Both sides of a robot's forearm are open for assembly: a belt drive on one, wiring on the other. One cover should close either side.

- The forearm's land is flat. Its outline is round at the wrist, radius 54 mm about the datum axis, widens gently to ±60 mm at x = 150, and ends square at x = 227 with 7 mm corners.
- M4 threads at x = 32, y = ±50.9 and x = 216, y = ±52.8. Round each, a stop 7 mm across stands 1 mm above the land, and the cover comes to rest on it.
- A gasket, 1 mm thick when squeezed, lies between. It needs a flat face along the whole rim.
- The drive's shaft and pulleys stand up to 17 mm above the land.
- The outside may stand no more than 25 mm above the land, since the forearm enters moulds.
- It must take knocks from mould parts, and the screw heads must lie below its outermost face.
- Oil mist and splashes; 600 a year.

At 600 a year a sand pattern is affordable, and cast A356 takes knocks better than thin sheet. The outline is symmetrical about its length, so the same cover fits both sides.

It is 21 mm high with a 3.5 mm crown. With the gasket, the inside is 18.5 mm above the land, which clears the shaft by 1.5 mm, and the outside stands at 22 mm.

A flat rim, 6 mm thick, runs round a raised crown that starts 5.5 mm in and slopes inward by 3 to 5 mm, so the pattern draws easily. The crown's top edge is rounded 6 mm, which helps it slide off an obstacle. The rim's underside is faced for the gasket.

The screws lie where crown and rim meet. Each gets a pocket of 8 mm diameter, sunk to 5 mm above the sealing face, so the heads stand 3 mm above the rim but 12 mm below the crown. A cast boss behind each pocket keeps the wall closed. The cover is painted outside.

The model, in CadQuery:

```python
"""Forearm cover. z = 0 is its sealing face, 1 mm above the forearm's land."""

import math
import cadquery as cq

WRIST_R = 54
FORE_HALF = 60
FORE_BULGE_X = 150
FORE_LENGTH = 227
COVER_RIM = 6
COVER_LEDGE = 5.5
FORE_COVER_H = 21
COVER_WALL = 3.5


def fore_outline(inset=0.0, ease=0.0):
    """The wrist lobe, gently bulging sides and a square back, from the datum axis along x."""
    r1, half, end = WRIST_R - inset - ease, FORE_HALF - inset, FORE_LENGTH - inset
    r = (FORE_BULGE_X ** 2 + half ** 2 - r1 ** 2) / (2 * (half - r1))
    ax, ay = -FORE_BULGE_X * r1 / (r - r1), (r - half) * r1 / (r - r1)
    back = half - r + math.sqrt(r * r - (end - 2 - FORE_BULGE_X) ** 2)
    return (
        cq.Sketch()
        .arc((ax, ay), (-r1, 0), (ax, -ay))
        .arc((ax, -ay), (FORE_BULGE_X, -half), (end - 2, -back))
        .arc((end - 2, -back), (end, 0), (end - 2, back))
        .arc((end - 2, back), (FORE_BULGE_X, half), (ax, ay))
        .assemble()
        .vertices(">X")
        .fillet(7)
        .reset()
    )


def lofted(z0, bottom, z1, top):
    """A ruled loft from one outline at z0 to another at z1."""
    return (
        cq.Workplane()
        .placeSketch(
            bottom.moved(cq.Location(cq.Vector(0, 0, z0))),
            top.moved(cq.Location(cq.Vector(0, 0, z1))),
        )
        .loft(ruled=True)
    )


def cover_skin(outline, height, ease):
    """A flat rim and a solid crown, which slopes more gently over the joint; parted under the rim."""
    crown = (
        lofted(COVER_RIM - 1, outline(COVER_LEDGE), height, outline(COVER_LEDGE + 3, ease))
        .faces(">Z").edges().fillet(6)
    )
    cover = (
        lofted(0, outline(0.8), COVER_RIM, outline(1))
        .faces(">Z").edges().fillet(1.5)
        .union(crown)
    )
    rim = cover.faces("|Z").faces("<Z[1]").val()
    return cover.newObject(rim.innerWires()[0].Edges()).fillet(2)


def cover_room(outline, height, ease, screws):
    """The hollow of a cover, with a boss behind each screw's seat."""
    inset = COVER_LEDGE + COVER_WALL
    boss = cq.Solid.makeCone(6.5, 8, height + 5)
    bosses = (
        cq.Workplane(origin=(0, 0, -5))
        .pushPoints(screws)
        .eachpoint(lambda loc: boss.moved(loc), True)
    )
    return (
        lofted(2, outline(inset), height - COVER_WALL, outline(inset + 2.5, 0.9 * ease))
        .faces(">Z").edges().fillet(3)
        .union(lofted(-4, outline(inset - 0.4), 2, outline(inset)))
        .cut(bosses)
    )


SCREW_CLEAR = 4.5  # M4
SCREW_SEAT_D = 8
COVER_SEAT = COVER_RIM - 1  # under the covers' screw heads

# Screw places along the rim, 5.5 mm inside the outline
FORE_SCREWS = [(32, 50.9), (32, -50.9), (216, 52.8), (216, -52.8)]

result = (
    cover_skin(fore_outline, FORE_COVER_H, 2)
    .cut(cover_room(fore_outline, FORE_COVER_H, 2, FORE_SCREWS))
    .faces(">Z")
    .workplane(origin=(0, 0, FORE_COVER_H))
    .pushPoints(FORE_SCREWS)
    .cboreHole(SCREW_CLEAR, SCREW_SEAT_D, FORE_COVER_H - COVER_SEAT)
)
```
